Lower tray of the gearbox that lifts a toy excavator's boom. Origin on the output axis; z points away from the body wall that carries the box, mm.

- Gear pins Ø2 at (25,0), from z−4.5, and (13,0), from z−3. Their gears, Ø18.7, start at z0 and z3.5.
- Output spindle Ø3 at (0,0), tip z−8.3; its circlip turns just above z−4.2.
- Motor: can 20 (z) × 15 (y), axis y12, z1.5, from x34 to 59; end bosses Ø6 and Ø10. Worm Ø7 on its shaft, from x21 to 30. Two 1.1 mm leads leave near (52,−12).
- Cover: meets us at z1.5; 2.6 screws at (12,14.5) and (42,−4), seated at z10.6.
- Body wall: z−10.7, leaning 0.6°; 2.6 screws at (12,14.5) and (22,14.5), Ø3.1 holes at (17,18.8) and (23.5,6).
- Ceiling of the room: y22.3.

Output torque 0.1 N m. Grease inside, sand outside. 50,000 a year.

Tooth forces are small: 0.1 N m on a 10 mm gear radius is 10 N. ABS therefore holds the pins well enough, and the tray is one moulding with 2 mm sides and a 1.6 mm floor.

Each gear pin stands in a blind hole with a chamfered mouth, on a post that ends 0.2 mm under its gear. The spindle gets its own bearing, 3.1 mm wide, below the circlip.

The motor is cradled, not screwed: one rib meets its front, one its flat side and one its underside, and half-round notches take its end bosses. The cover then shuts it in. A lip 1.2 mm high runs round the seam and overlaps with the cover, which keeps grease in and most sand out. At the leads it is cut away for a window of 4 × 2.4 mm: the two leads fill only a fifth of that, and sand could reach the gears through the rest. So a dab of hot-melt, put in from outside once the cover is screwed down, fills the window round them. At the Ø10 boss the lip stops at straight ends 10.5 mm apart, which leaves 0.25 mm on each side. If the boss's round cut simply ran up through the lip, its ends would close in to 9.8 mm at the top, so that the boss would have to be forced past them and they would catch in the mould.

Against the wall, a flat floor would rock on any warp. Five short pads touch instead, cut to the wall's lean, and two of them take the mounting screws. Two 3 mm pegs fix the position, so the screws only clamp.

The model, in build123d:

```python
"""Gearcase base. Five pads lie on the body's wall, and two pegs locate it there."""

import math
from build123d import *

WALL = 2
THIN = 1.6
DRAFT = 1
FINE = 0.6
PLAY = 0.2
PILOT = 2.15
BOSS = 5.4
LEAD_IN = 0.4
HALF = 33
SEAM = 63.5
FINE_MODULE = 0.5
COARSE_MODULE = 0.8
GEAR_PIN = 2
PINION = 12
WHEEL = 36
CLUTCH_WHEEL = 40
SECTOR = 60
FACE = 3
LEVEL = 3.5
PIN_STARTS = (-4.5, -3, 3.4)
STAGE = FINE_MODULE * (PINION + WHEEL) / 2
WORM_R = 3
WORM_PINS = [FINE_MODULE * (PINION + CLUTCH_WHEEL) / 2 + k * STAGE for k in (1, 0)]
WORM_Y, WORM_Z, SMALL_MOTOR_X = FINE_MODULE * WHEEL / 2 + WORM_R, FACE / 2, WORM_PINS[0] + 9
WORM_CASE = [(-13, -13, 12.9), (61.2, -13, 4), (61.2, 21.8, 2.3), (6.5, 21.8, 6), (-13, 5.9, 12.5)]
CASE_FLOOR, CASE_ROOF, CASE_PAD, CASE_SCREWS, CASE_MOUNTS = -8.8, 12.9, -10.7, [(12, 14.5), (42, -4)], [(12, 14.5), (22, 14.5)]
CASE_COVE = 0.5  # the inside corners round a motor's can
CASE_PADS = [(-5, 4.5), (48, 5), (48, 18)]
CASE_PEGS = [(17, 18.8), (23.5, 6)]
CASE_PEG = 3
SPRING_SEAT = -3
SPINDLE = 3
SPINDLE_TIP = -8.3
CIRCLIP = 0.6
WASHER = 0.5
GROOVE_SPAN = (SPRING_SEAT - WASHER - CIRCLIP - 0.1, SPRING_SEAT - WASHER)
BOOM_PIVOT = (-22, 88)
MESH_ANGLE = 246  # from the boom's pivot to its pinion


def tan(degrees):
    return math.tan(math.radians(degrees))


def polar(radius, degrees, about=(0, 0)):
    return about[0] + radius * math.cos(math.radians(degrees)), about[1] + radius * math.sin(math.radians(degrees))


def route(corners, closed):
    """Lines and arcs through (point, radius) pairs."""
    count, turns, edges = len(corners), [], []
    for k, (p, radius) in enumerate(corners):
        if not radius:
            turns.append((p, None, p))
            continue
        a, b = ((corners[(k + step) % count][0] - p).normalized() for step in (-1, 1))
        half = math.radians(a.get_angle(b)) / 2
        turns.append((p + a * radius / math.tan(half), p + (a + b).normalized() * radius * (1 / math.sin(half) - 1), p + b * radius / math.tan(half)))
    for k, (start, middle, end) in enumerate(turns):
        if middle is not None:
            edges.append(Edge.make_three_point_arc(start, middle, end))
        if closed or k < count - 1:
            edges.append(Edge.make_line(end, turns[(k + 1) % count][0]))
    return Wire(edges)


def winding(points):
    return math.copysign(1, sum(a[0] * b[1] - a[1] * b[0] for a, b in zip(points, points[1:] + points[:1])))


def outline(points, height=0, plane=Plane.XY):
    """A sketch through corners (x, y) or (x, y, radius), at a height over a plane."""
    points = points if winding(points) > 0 else points[::-1]
    return Face(route([(plane.from_local_coords((x, y, height)), sum(radius)) for x, y, *radius in points], True))


def inset(points, by):
    """The same corners, with every side moved inward."""
    way, moved = winding(points), []
    for k, (x, y, *radius) in enumerate(points):
        a, b = (Vector(x, y) - Vector(*points[k - 1][:2])).normalized(), (Vector(*points[(k + 1) % len(points)][:2]) - Vector(x, y)).normalized()
        step = Vector(-a.Y - b.Y, a.X + b.X) * (way * by / (1 + a.dot(b)))
        moved.append((x + step.X, y + step.Y, *(max(r - math.copysign(1, way * a.cross(b).Z) * by, 0.2) for r in radius)))
    return moved


def rect(x0, x1, y0, y1, *radius):
    return [(x0, y0, *radius), (x1, y0, *radius), (x1, y1, *radius), (x0, y1, *radius)]


def both_sides(half):
    return half + [(-x, *rest) for x, *rest in half[::-1]]


def pad(points, start, end, draft=0, plane=Plane.XY):
    """The outline drawn from one height to another; with draft it narrows on the way."""
    if not draft:
        return Solid.extrude(outline(points, start, plane), plane.z_dir * (end - start))
    ends = outline(points, start, plane), outline(inset(points, abs(end - start) * tan(draft)), end, plane)
    return Solid.make_loft([face.outer_wire() for face in ends], ruled=True)


def post(at, start, end, d, draft=0, plane=Plane.XY):
    """A round post or bore; d holds at its end, and with draft it is wider at its start."""
    base = Plane(plane.from_local_coords((*at, start)), x_dir=plane.x_dir, z_dir=plane.z_dir * math.copysign(1, end - start))
    length = abs(end - start)
    return Solid.make_cone(d / 2 + length * tan(draft), d / 2, length, base) if draft else Solid.make_cylinder(d / 2, length, base)


def bore(at, mouth, bottom, d=PILOT, plane=Plane.XY):
    """A cored hole; d holds at its mouth."""
    return post(at, mouth, bottom, d - 2 * abs(bottom - mouth) * tan(FINE), FINE, plane)


def creases(solid, way):
    """The sharp edges of a solid: its outside corners (1) or its inside ones (-1)."""
    seen, found = {}, []
    for face in solid.faces():
        for edge in face.edges():
            normal = face.normal_at(edge.position_at(0.5))
            if edge in seen and way * normal.cross(seen[edge]).dot(edge.tangent_at(0.5)) > 0.3:
                found.append(edge)
            seen[edge] = normal
    return found


def coved(room, radius, mouth):
    """A hollow with all its corners rounded, but those of its mouth, which faces that way."""
    room = room.solid()
    rim = room.faces().sort_by(Axis((0, 0, 0), mouth))[-1].edges()
    return room.fillet(radius, [edge for edge in creases(room, 1) if edge not in rim])


def eased(points, radius):
    """The same corners, none of them tighter than that radius."""
    return [(x, y, max([radius, *given])) for x, y, *given in points]


def lead_in(at, mouth, way, d, plane=Plane.XY):
    """The chamfer of a hole that runs that way from its mouth."""
    return post(at, mouth, mouth + way * LEAD_IN, d, 45, plane)


def ring(points, width, start, end, plane=Plane.XY):
    """A bead or groove that runs along the inside of an outline."""
    return Solid.extrude(Face(outline(points, start, plane).outer_wire(), [outline(inset(points, width), start, plane).outer_wire()]), plane.z_dir * (end - start))


def cut(solids):
    add(solids, mode=Mode.SUBTRACT)


def taper(half, height, degrees):
    """All that lies between the body's two side walls, which lean inward as they rise; half holds at that height."""
    return pad(both_sides([(half + (height - z) * tan(degrees), z) for z in (10, 200)]), -100, 300, plane=Plane.XZ)


BOOM_PINION = polar(COARSE_MODULE * (PINION + SECTOR) / 2, MESH_ANGLE, BOOM_PIVOT)
BOOM_BOX = Plane((HALF - WALL - 0.19 + CASE_PAD, *BOOM_PINION), x_dir=(0, -1, 0), z_dir=(-1, 0, 0))
MOTOR_AXIS = Plane((SMALL_MOTOR_X, WORM_Y, WORM_Z), x_dir=(0, 0, 1), z_dir=(-1, 0, 0))


def case_notches():
    """The seats of the motor's two bosses, and the way out for its leads, which hot-melt fills round them."""
    return [post((0, 0), -30, -24, 10.1, plane=MOTOR_AXIS), post((0, 0), -1, 2, 6.1, plane=MOTOR_AXIS), pad(rect(50, 54, -14, -10), WORM_Z - 1.2, WORM_Z + 1.2)]


def case_half(floor):
    """A tray from the seam to that floor, with the ribs that cradle the motor."""
    way = math.copysign(1, floor)
    room = coved(pad(eased(inset(WORM_CASE, WALL), CASE_COVE + 0.2), WORM_Z, floor, FINE), CASE_COVE, (0, 0, -way))
    ribs = [rect(SMALL_MOTOR_X - 1.6, SMALL_MOTOR_X - 0.2, 6.5, 20.5), rect(37, 50, 2.9, 4.3)]
    return pad(WORM_CASE, WORM_Z, floor + way * THIN, FINE).cut(room).fuse(*(pad(rib, floor + way * 0.5, WORM_Z, FINE) for rib in ribs))


def pin_seat(at, mouth, bottom):
    """A blind hole for a gear's pin, with its lead-in."""
    return [post(at, mouth, bottom, GEAR_PIN, FINE), lead_in(at, mouth, math.copysign(1, bottom - mouth), GEAR_PIN)]


low, wall, bearing_top = CASE_FLOOR - 0.5, BOOM_BOX.to_local_coords(taper(HALF - WALL, SEAM, FINE)), GROOVE_SPAN[0] - 0.25
with BuildPart() as base:
    boss_gap = pad(rect(58, 61, WORM_Y - 5.25, WORM_Y + 5.25), WORM_Z - 1, WORM_Z + 2)  # in the lip, where the motor's rear boss drops in
    add([case_half(CASE_FLOOR), ring(inset(WORM_CASE, WALL / 2 + 0.05), WALL / 2 - 0.05, WORM_Z, WORM_Z + 1.2) - boss_gap])
    add([post((x, 0), low, k * LEVEL - PLAY, 4.4, DRAFT) for k, x in enumerate(WORM_PINS)] + [post((0, 0), low, bearing_top, 6.4, DRAFT)])
    add([post(at, low, CASE_ROOF - 2.3, BOSS, FINE) for at in CASE_SCREWS] + [post(CASE_MOUNTS[1], low, -2.6, BOSS, FINE)])
    add([post(at, low, CASE_PAD - 1, BOSS) & wall for at in CASE_MOUNTS + CASE_PADS])
    add([solid for at in CASE_PEGS for solid in (post(at, low, CASE_PAD - 1.4, CASE_PEG), post(at, CASE_PAD - 1.4, CASE_PAD - 1.4 - LEAD_IN, CASE_PEG - 2 * LEAD_IN, 45))])
    add(pad(rect(38, 55, WORM_Y - 0.8, WORM_Y + 0.8), low, WORM_Z - 10.05))
    cut([solid for k, x in enumerate(WORM_PINS) for solid in pin_seat((x, 0), k * LEVEL - PLAY, PIN_STARTS[k] - 0.1)])
    cut([post((0, 0), bearing_top, SPINDLE_TIP - 0.15, SPINDLE + 0.1, FINE), lead_in((0, 0), bearing_top, -1, SPINDLE + 0.1)])
    cut([bore(at, CASE_ROOF - 2.3, 0) for at in CASE_SCREWS] + [bore(at, CASE_PAD - 0.2, CASE_PAD + 7) for at in CASE_MOUNTS] + case_notches())

result = base.part
```
